A mobile robot's round top plate carries its load module and stands on eight M6 screws. Design the piece that holds up one of the four outer screws.

Datum: x = 0 at the screw's axis, growing toward the robot's near end; y = 0 on the outer face of a 3 mm steel chassis wall; z = 0 on top of the 6 mm steel belly plate.

- The screw comes down at y = 60, through a spacer 18 across whose underside is at z = 213.5.
- A caster swings within 74 of the upright axis x = 79, y = 86, up to z = 74.
- A rocking arm passes beyond y = 151.
- Leads up to 5 thick run along x, at y 55 to 82 and z 118 to 165.

Load: 750 N down at the screw, with the robot braking under full load. Dry indoor use. We need 480 a year.

The load has to come down from a point 60 mm outside the wall to the belly plate, so I use an upright web welded to both. It is S235 like its neighbours, laser-cut from 3 mm sheet, bent once and coated with the chassis.

The web is 120 wide, which ends it 31 short of the rocking arm. Its top is bent into a 32 flange under the spacer. The screw sits 18 from the web's outer face, 15 from its inner one. Over those 15 mm the load spreads at about 45° to each side of the 18 spacer, so 48 mm of the bend carry it, and the flange sees 750 N × 15 mm / 72 mm³ = 156 MPa, under the steel's 235.

A 70 x 140 window with 20 corners lets the leads through. It leaves two 25 mm legs. If these took the whole offset moment, they would see 750 × 16.5 / 75 + 750 / 150 = 170 MPa, under the steel's 235.

A 3 mm flange is too thin for an M6 thread, so its hole takes a clinch nut.

The part in CadQuery (millimetres):

```python
"""Outrigger.

Here x = 0 is the web's outer face, 18 short of the screw's axis; y = 0 is the middle of the web, 60 out from the wall;
z = 0 is the floor under the robot, 31 below the top of the belly plate.
"""

import cadquery as cq

CLINCH = {4: (5.4, 7.9, 2), 5: (6.4, 8.7, 2), 6: (8.7, 11, 4)}  # self-clinching nuts: hole, body, height
COVER_Z1 = 248
COVER_WALL = 3.5
BELLY_Z0, BELLY_T = 25, 6
BELLY_Z1 = BELLY_Z0 + BELLY_T
PLATE_T, PLATE_R = 3, 3
CHASSIS_TOP = COVER_Z1 - COVER_WALL
OUTRIGGER_W = 120
OUTRIGGER_FLANGE = 32
OUTRIGGER_HOLE = 18
OUTRIGGER_WINDOW, OUTRIGGER_WINDOW_Z = (70, 140, 20), 138

bend = PLATE_R + PLATE_T
web = (
    cq.Workplane("XZ")
    .moveTo(OUTRIGGER_FLANGE, CHASSIS_TOP)
    .lineTo(bend, CHASSIS_TOP)
    .tangentArcPoint((0, CHASSIS_TOP - bend), relative=False)
    .lineTo(0, BELLY_Z1)
    .lineTo(PLATE_T, BELLY_Z1)
    .lineTo(PLATE_T, CHASSIS_TOP - bend)
    .tangentArcPoint((bend, CHASSIS_TOP - PLATE_T), relative=False)
    .lineTo(OUTRIGGER_FLANGE, CHASSIS_TOP - PLATE_T)
    .close()
    .extrude(OUTRIGGER_W / 2, both=True)
)

length, width, radius = OUTRIGGER_WINDOW
window = (
    cq.Workplane("YZ", origin=(0, 0, OUTRIGGER_WINDOW_Z))
    .rect(length, width)
    .extrude(PLATE_T)
    .edges("|X")
    .fillet(radius)
)
hole = (
    cq.Workplane("XY", origin=(OUTRIGGER_HOLE, 0, CHASSIS_TOP))
    .circle(CLINCH[6][0] / 2)
    .extrude(-PLATE_T)
)

result = web.cut(window).cut(hole)
```
